Inside the head of a dispenser's sliding sleeve, a mount joins the sleeve to the piston rod and carries the cap. The sleeve's top face is the datum. Its inside thread has 2 mm pitch, 43.7 mm over the ridges and 45.3 mm at the root, in the top 6.4 mm. The M6 rod runs up the axis through a bought steel bush, knurled 8 mm × 9 mm, whose 11 × 1.2 mm flange must have its top 6.2 mm up for a lock nut. The cap has a 47 mm bore and three inward beads, 45.8 mm across, with 45° backs that rise outward from 3.7 mm up. A fixed part rises to 11 mm below the datum. Pressing drives the rod upward against the mount with 30 N; lifting pulls it down with about 16 N. The mount unscrews by hand for cleaning. 20,000 a year.

Moulded PP carries these loads, and a split mould with a core from each end forms the outside thread and the cap's groove without later cutting.

On the press the sleeve pulls the mount down through the thread. The ridges meet over one and two thirds turns with 0.65 mm of overlap, about 151 mm², which gives 0.2 MPa. On the lift, a flange 46.4 mm across rests on the sleeve's top. Its seat slopes 5°, as the split mould forms it.

The bush sits in a central boss and is melted in. Its hole is 7.4 mm, 0.6 mm under the knurl, so that the teeth bite 0.3 mm a side. In a 7.92 mm hole they would bite only 0.04 mm: a moulded PP hole can vary by more, and the press could work the bush loose. The press tries to push the bush out upward, which the knurl resists at 30/(π × 8 × 9) = 0.13 MPa. The lift pulls its flange against the boss.

Four radial ribs stiffen the 2.5 mm floor between boss and rim, and give fingers something to turn. The floor ends 6.3 mm down, 4.7 mm clear of the fixed part. A 0.6 mm groove with a 45° upper flank holds the cap.

CAD program (FreeCAD, mm):

```python
"""Piston mount."""

import math

import FreeCAD as App
import Part
from FreeCAD import Vector

MOUNT_THREAD, HEAD_THREAD = (45, 43.3, 0.5, 2), (43.7, 45.3, 0.5, 2)
FLANK = 30
BUSH_GRIP = 0.6  # the knurl melts its way in, 0.3 a side
SEAT_SLOPE = math.tan(math.radians(5))  # of seats that a split cavity forms
MOUNT_DEPTH = 6.3
MOUNT_H = 6.2
MOUNT_R = 23.2
MOUNT_GROOVE = 22.6
MOUNT_RIDGE = -1.3
CAP_BEAD = 4
BUSH_D, BUSH_L, BUSH_FLANGE = 8, 9, (11, 1.2)

ORIGIN, Z = Vector(0, 0, 0), Vector(0, 0, 1)


def outline(points):
    """A closed wire through (x, z) points in the XZ plane."""
    return Part.makePolygon([Vector(x, 0, z) for x, z in points + points[:1]])


def thread_turns(form, top, turns):
    """The turns of a right-hand ridge or groove. It ends on the x axis at height top."""
    tip, foot, flat, pitch = form[0] / 2, form[1] / 2, form[2] / 2, form[3]
    foot += math.copysign(0.3, foot - tip)
    flank = flat + abs(foot - tip) * math.tan(math.radians(FLANK))
    profile = outline([(tip, -flat), (tip, flat), (foot, flank), (foot, -flank)])
    helix = Part.Wire(Part.makeHelix(pitch, pitch, tip))
    turn = helix.makePipeShell([profile], True, True)
    return [turn.translated(Vector(0, 0, top - (k + 1) * pitch)) for k in range(turns)]


r, deck, boss, hole = MOUNT_THREAD[1] / 2, 2.5 - MOUNT_DEPTH, MOUNT_H - BUSH_FLANGE[1], (BUSH_D - BUSH_GRIP) / 2
rim = HEAD_THREAD[1] / 2 + 0.1  # where its flange seats on the sleeve
section = outline([
    (3.3, -MOUNT_DEPTH),
    (r, -MOUNT_DEPTH),
    (r, (r - rim) * SEAT_SLOPE),
    (MOUNT_R, (MOUNT_R - rim) * SEAT_SLOPE),
    (MOUNT_R, CAP_BEAD - 2.6),
    (MOUNT_GROOVE, CAP_BEAD - 2.5),
    (MOUNT_GROOVE, CAP_BEAD - MOUNT_R + MOUNT_GROOVE),
    (MOUNT_R, CAP_BEAD),
    (MOUNT_R, CAP_BEAD + 0.6),
    (MOUNT_GROOVE - 0.2, MOUNT_H),
    (19.9, MOUNT_H),
    (19.7, deck),
    (7.4, deck),
    (7.2, boss),
    (hole, boss),
    (hole, boss - BUSH_L - 0.8),
    (3.3, boss - BUSH_L - 0.8),
])
mount = Part.Face(section).revolve(ORIGIN, Z, 360)
corners = [
    e for e in mount.Edges
    if isinstance(e.Curve, Part.Circle) and abs(e.Curve.Center.z - deck) < 0.01
]
mount = mount.makeFillet(1, corners)

# ribs to turn it by
foot, top = 1.8 / 2, 1.8 / 2 - 7 * math.tan(math.radians(0.6))
start = 13.5 - 14 / 2
rib = Part.Face(Part.makePolygon([
    Vector(start, -foot, deck),
    Vector(start, foot, deck),
    Vector(start, top, deck + 7),
    Vector(start, -top, deck + 7),
    Vector(start, -foot, deck),
])).extrude(Vector(14, 0, 0))
mount = mount.multiFuse([rib.rotated(ORIGIN, Z, 90 * k) for k in range(4)])

for turn in thread_turns(MOUNT_THREAD, MOUNT_RIDGE, 2):
    mount = mount.fuse(turn)

result = mount
Part.show(result)
```
